A touch screen hangs over a winding machine in a sheet-steel box, 495 x 196 x 95 mm outside, whose open back must be closed against snipped wire ends yet come off for service. Inside, the box is 492 wide and 193 high; its top and bottom walls each have two 4.5 mm holes, 170 either side of the middle and 11 in front of the rear edge, and a cable grommet 36 mm across stands in the floor, centred 40 in front of that edge. The screen gives off 12 W, and 120 covers are needed a year.

The box offers holes only in its top and bottom walls, so the cover is a shallow channel: a flat back with a flange folded forward along each long edge. It is laser-cut from 1.5 mm DC01, folded and powder coated. The short edges stay flat.

At 491 mm wide it has 0.5 mm free at each end. The flanges are 192 mm over their outsides, which leaves 0.5 mm a side for paint and folding; the screws then draw flanges and walls together. At 193 mm, the full height inside the bare box, the cover would jam: a powder coat of about 0.08 mm a face would bring it to 193.16 mm, and the box's own paint narrows the opening further. The flanges are 18 mm deep. The cable grommet begins 22 mm from the rear edge, so 4 mm stays free.

An M4 thread in 1.5 mm sheet would have only two turns. The flanges therefore have 6 mm holes for M4 rivet nuts, 11 mm from the back, in line with the box's holes.

There are no vents for wire ends to enter. The closed box has about 0.33 m² of surface, and at 6 W/m²K the screen warms it by 12 / (0.33 × 6) = 6 K.

The part in CadQuery (millimetres):

```python
"""Screen box cover."""

import cadquery as cq

RIVET_HOLE = {4: 6, 5: 7}
SHEET = 1.5
SCREEN_BOX_W = 495
SCREEN_BOX_H = 196
SCREEN_BOX_SCREW_X = 170
FLANGE_PLAY = 0.5  # between each flange and the box's wall, for paint and folding


def tray(width, height, depth, t=SHEET):
    """Channel with its back on z = 0 and its two long edges folded forward, to -z, at an inside radius of one thickness. It is 4 t shorter than width."""
    length = width - 4 * t
    base = cq.Workplane("XY", origin=(0, 0, -depth))
    outside = (
        base.box(length, height, depth, centered=(True, True, False))
        .edges("|X and >Z")
        .fillet(2 * t)
    )
    inside = (
        base.box(length, height - 2 * t, depth - t, centered=(True, True, False))
        .edges("|X and >Z")
        .fillet(t)
    )
    return outside.cut(inside)


cover = tray(SCREEN_BOX_W + 2, SCREEN_BOX_H - 2 * (SHEET + FLANGE_PLAY), 18)

rivet_holes = (
    cq.Workplane("XZ", origin=(0, 0, -11))
    .pushPoints([(-SCREEN_BOX_SCREW_X, 0), (SCREEN_BOX_SCREW_X, 0)])
    .circle(RIVET_HOLE[4] / 2)
    .extrude(SCREEN_BOX_H / 2, both=True)
)

result = cover.cut(rivet_holes)
```
